- A lengthwise floor member of a combat robot frame. It supports batteries and motors, and the inner bearing of one wheel at each end.
- Datum: x from its middle, z from the frame's underside.
- It is welded between two 16 mm square cross tubes centred at x = ±252. They are undrilled, so they give no path for welding gas.
- Four steel pads with M8 through holes sit on top at z = 16, with holes at x = ±184 and ±252. The outer two stand on the cross tubes and reach in to x = ±236.
- In a 4 g landing that skids sideways, 360 N of equipment is spread over the middle 350 mm, and each bearing, centred at x = ±218, presses down with 510 N.
- Keep stress under half of yield.
- Annual need: two.

The facing sides of the cross tubes are 488 mm apart, so this is a 488 mm length of tube sawn square at both ends. A height of 16 mm brings its top level with theirs, which the outer pads need because they bridge the joint.

For bending I take the ends as pinned on the cross tubes' centre lines. The equipment gives 180 × (252 − 87.5) = 29.6 N m. Half of each bearing's load lands directly on a cross tube, and the other half adds 255 × 68 = 17.3 N m. Together that is 47 N m. Square tube of 16 × 1.5 mm would see 130 MPa, 11% over half of S235's yield, which is too weak. So the wall is 2 mm, in the S355 tube that the cross tubes are cut from: that sees 106 MPa, where half of yield is 177 MPa.

With both ends sealed by welding, the tube needs its own vents. I drill a 3 mm hole in the top at x = ±184, where gas can leave through the pad's threaded hole.

CAD program (build123d, mm):

```python
"""Inner rail, along X about its middle. The tube's axis is at y = z = 0, and its +Y side is the top in the frame."""

import math
from build123d import *

TUBE = 16
WALL = 2  # the cross tubes' S355 tube: 1.5 in S235 is too weak for the landing
TUBE_CORNER = 2
VENT = 3  # lets the welding gas out through the threaded holes of the inner pads
WHEELBASE = 436
BOLT_PITCH = 68
AXLE_X = WHEELBASE / 2
CROSS_X = AXLE_X + BOLT_PITCH / 2  # the outermost bolts stand on the bottom cross tubes
INNER_BOLT_X = AXLE_X - BOLT_PITCH / 2
INNER_RAIL_LENGTH = 2 * CROSS_X - TUBE
RISER_VENTS = (-INNER_BOLT_X, INNER_BOLT_X)
length = INNER_RAIL_LENGTH
mitres = (0, 0)
wall = WALL
side_vents = ()
top_vents = RISER_VENTS

with BuildPart() as tube:
    with BuildSketch(Plane.YZ):
        RectangleRounded(TUBE, TUBE, TUBE_CORNER)
        if wall < TUBE_CORNER:
            RectangleRounded(TUBE - 2 * wall, TUBE - 2 * wall, TUBE_CORNER - wall, mode=Mode.SUBTRACT)
        else:
            Rectangle(TUBE - 2 * wall, TUBE - 2 * wall, mode=Mode.SUBTRACT)
    extrude(amount=length / 2 + TUBE, both=True)
    for end, mitre in zip((-1, 1), map(math.radians, mitres)):
        cut = Plane((end * length / 2, 0, 0), z_dir=(end * math.cos(mitre), math.sin(mitre), 0))
        split(bisect_by=cut, keep=Keep.BOTTOM)
    for x in top_vents:
        with Locations(Plane((x, TUBE / 2, 0), z_dir=(0, 1, 0))):
            Hole(VENT / 2, depth=2 * wall)
    for x in side_vents:
        with Locations((x, 0, TUBE / 2)):
            Hole(VENT / 2, depth=2 * wall)

result = tube.part
```
